One of twelve coils in a servo motor's stator, each on its own tooth.
- Tooth: 9.6 mm wide with 0.25 mm of film on each side. Wire may lie from 43 to 55.7 mm from the motor's axis, measured along the slot's middle line. The straight length over stack and end insulators is 84.6 mm.
- Each slot is shared with the next tooth's coil. The teeth stand 30° apart. A needle 3 mm across must still pass between the two when the last coil is laid.
- Four coils in series make a phase. They must give at least 1.0 N m per ampere with five pole pairs, 1.22 mWb per pole and a winding factor of 0.933.
- Current: 12 A continuous, 32.2 A peak.
- Both ends leave at the rear, where the links are made.
- 144,000 a year.

Torque per ampere gives the turns. With 22 a coil there are 88 in a phase: 1.5 x 5 x 88 x 0.933 x 0.00122 x √2 = 1.06 N m/A.

The slot then gives the wire. Copper of 1.5 mm, 1.57 over the enamel, carries 12 A at 6.8 A/mm². It is wound by needle directly on the tooth and varnished afterwards.

The turns lie in four layers at a pitch of 1.6 mm. The two inner layers run the full depth of the tooth. The outer two keep to the wide end of the slot, which leaves a lane of 4 mm between finished coils for the needle.

The wire changes level and layer in the front head, where the bends stand out by up to 2 mm more. Both tails then come out at the rear, 12.5 mm beyond the straight part. No turn lies over either tail.

CAD program (CadQuery, mm):

```python
"""Stator coil."""

import cadquery as cq

STACK_L = 80
TOOTH_W = 9.6
FILM = 0.25
INSULATOR_T = 2.3
ENAMELLED = 1.57
WIRE_PITCH = 1.6
FIRST_LEVEL = 44.1
TAIL = 12.5
LAYERS = [(6, 5, 4, 3, 2, 1, 0), (0, 1, 2, 3, 4, 5, 6), (6, 5, 4, 3, 2), (4, 5)]
CROSSOVER, OVERLAY = 1.1, 2  # how far a bend stands out where the wire changes layer, and one that lies over such a bend
FIRST_LAYER = TOOTH_W / 2 + FILM + ENAMELLED / 2
COIL_STRAIGHT = STACK_L + 2 * INSULATOR_T


def coil_places():
    """The straight legs of a coil in the order in which they are wound, as (level, layer, side). No turn lies over the first or the last, which end in the tails."""
    turns = [(level, layer, side) for layer, levels in enumerate(LAYERS) for level in levels for side in (1, -1)]
    return [(LAYERS[0][0] + 1, 0, -1), *turns, (LAYERS[-1][-1] + 1, len(LAYERS) - 1, 1)]


def coil_legs():
    """Those legs as (out along the tooth, aside from it)."""
    return [(FIRST_LEVEL + level * WIRE_PITCH, side * (FIRST_LAYER + layer * WIRE_PITCH)) for level, layer, side in coil_places()]


def leg_ends():
    """The z of the first tail, of each bend and of the last tail. The wire changes level and layer in the front head."""
    layers, half = [layer for _, layer, _ in coil_places()], COIL_STRAIGHT / 2
    ends = [half + TAIL]
    for before, here, there in zip([0, *layers[::2]], layers[::2], layers[1::2]):
        lift = OVERLAY if before != here or there == layers[-1] else CROSSOVER if here != there else 0
        ends += [-half - lift, half]
    return [*ends[:-1], half + TAIL]


legs, ends = coil_legs(), leg_ends()
edges = []
for here, there, start, end in zip(legs, legs[1:] + [None], ends, ends[1:]):
    edges.append(cq.Edge.makeLine(cq.Vector(*here, start), cq.Vector(*here, end)))
    if there:
        edges.append(cq.Edge.makeTangentArc(cq.Vector(*here, end), cq.Vector(0, 0, end - start), cq.Vector(*there, end)))
path = cq.Wire.assembleEdges(edges)

coil = (
    cq.Workplane("XY", origin=(*legs[0], ends[0]))
    .circle(ENAMELLED / 2)
    .sweep(path, transition="transformed")
)

result = coil
```
